A robot arm's upright wall stands on a flat saddle plate, and its load hangs in front. We need a piece behind the wall to keep it from tipping forward.

Measure from the line where the wall's back face meets the saddle's top:
- The wall is 12 thick and rises 54. It has M4 through threads at heights 22 and 38.
- The saddle is 8 thick and runs 62 back. It has M4 countersunk holes from below, 22 and 34 behind the wall.
- All four holes lie in one upright plane.
- A cable bundle 14 across passes over the piece, its centre 22 behind the wall and 48 up.

Assume the whole tipping moment, about 12 N m, goes through this piece. The arm starts and stops all day. We build 60 a year.

The piece must join two faces at a right angle, and pass under a cable bundle. I mill it from 12 mm thick 6061-T6 and drill it from two edges.

It is 44 mm long and 50 high. The back slopes from 12 mm height at the heel to a 6 mm land at the top. A square corner would sit in the bundle; the slope clears it by about 2.9 mm and still buries the screw heads. That gap holds only at rest: the bundle sways as the arm starts and stops, and with a 10 mm land, which leaves about 0.6 mm, it would rub on the slope. In case the bundle swings further than 2.9 mm, the slope's long edges have a 1 mm radius and its two ends 3 mm. The counterbores' mouths are slanted, so I round them by hand, to 0.5 mm.

Two M4 threads, 9.5 mm deep, take the screws from below. The wall's screws pass through the length of the piece. Their 7.5 mm counterbores leave 8 mm under the heads, so M4 x 16 screws reach 8 mm into the wall.

The wall tips about its foot, so each wall screw's pull grows with its height: 12 N m puts about 137 N on the lower one and 237 N on the upper. The piece in turn tips about its front lower edge, so the foot screws, 22 and 34 mm back, take about 161 N and 249 N.

CAD program (build123d, mm):

```python
"""Arm gusset."""

import math
from build123d import *

RIGHT = (1, 0, 0)
BACK = (0, 1, 0)
FRONT = (0, -1, 0)
UP = (0, 0, 1)
CUT = Mode.SUBTRACT
COARSE = {2.5: 0.45, 3: 0.5, 4: 0.7, 5: 0.8, 6: 1, 8: 1.25, 10: 1.5}
CLEAR = {2.5: 2.9, 3: 3.4, 4: 4.5, 5: 5.5, 6: 6.6, 8: 9}
COUNTERBORE = {2.5: 5, 3: 6, 4: 7.5, 5: 9.5, 6: 11, 8: 14}

class GUSSET:
    x, wall, long, high = 16, 12, 44, 50
    feet, ties = (22, 34), (22, 38)


def facing(point, way, along=None):
    """A place whose z points that way, and whose x lies along."""
    return Plane(point, x_dir=along, z_dir=way).location


def about(half, middle=0):
    return middle - half, middle + half


def outline(points):
    """A sketch through (u, v) or (u, v, corner radius)."""
    with BuildSketch() as sketch:
        Polygon(*[p[:2] for p in points], align=None)
        for radius in sorted({p[2] for p in points if len(p) > 2}):
            corners = [p[:2] for p in points if p[2:] == (radius,)]
            fillet([v for v in sketch.vertices() if any(math.dist((v.X, v.Y), c) < 1e-4 for c in corners)], radius)
    return sketch.sketch


def prism(sketch, axis, span, mode=Mode.ADD):
    """Extrudes a sketch in (y, z), (x, z) or (x, y) along the remaining axis."""
    plane, way = {"x": (Plane.YZ, RIGHT), "y": (Plane.XZ, BACK), "z": (Plane.XY, UP)}[axis]
    extrude(Pos(Vector(way) * min(span)) * plane.location * sketch, amount=abs(span[1] - span[0]), dir=way, mode=mode)


def bosses(spots, way, d, length, mode=Mode.ADD):
    with Locations(*[facing(spot, way) for spot in spots]):
        Cylinder(d / 2, length, align=(Align.CENTER, Align.CENTER, Align.MIN), mode=mode)


def holes(spots, way, d, depth):
    bosses(spots, way, d, depth, CUT)


def tapped(spots, way, d, depth):
    """Blind threads, drilled two pitches deeper."""
    holes(spots, way, d, depth)
    holes(spots, way, round(d - COARSE[d], 2), depth + 2 * COARSE[d])


def counterbored(spots, way, d, depth, grip):
    """Holes for cap screws that leave grip under the head."""
    holes(spots, way, CLEAR[d], depth)
    holes(spots, way, COUNTERBORE[d], depth - grip)


g = GUSSET
with BuildPart() as gusset:
    prism(outline([(0, 0), (g.long, 0), (g.long, 12, 3), (6, g.high, 3), (0, g.high)]), "x", about(g.wall / 2))
    fillet(gusset.edges().filter_by(GeomType.CIRCLE), 1)  # runs on along the slope, which swaying cables may touch
    tapped([(0, y, 0) for y in g.feet], UP, 4, 9.5)
    counterbored([(0, g.long, z) for z in g.ties], FRONT, 4, g.long, 8)
    slope = gusset.faces().filter_by(GeomType.PLANE).sort_by(Axis((0, 0, 0), (0, 1, 1)))[-1]
    fillet([edge for mouth in slope.inner_wires() for edge in mouth.edges()], 0.5)

result = gusset.part
```
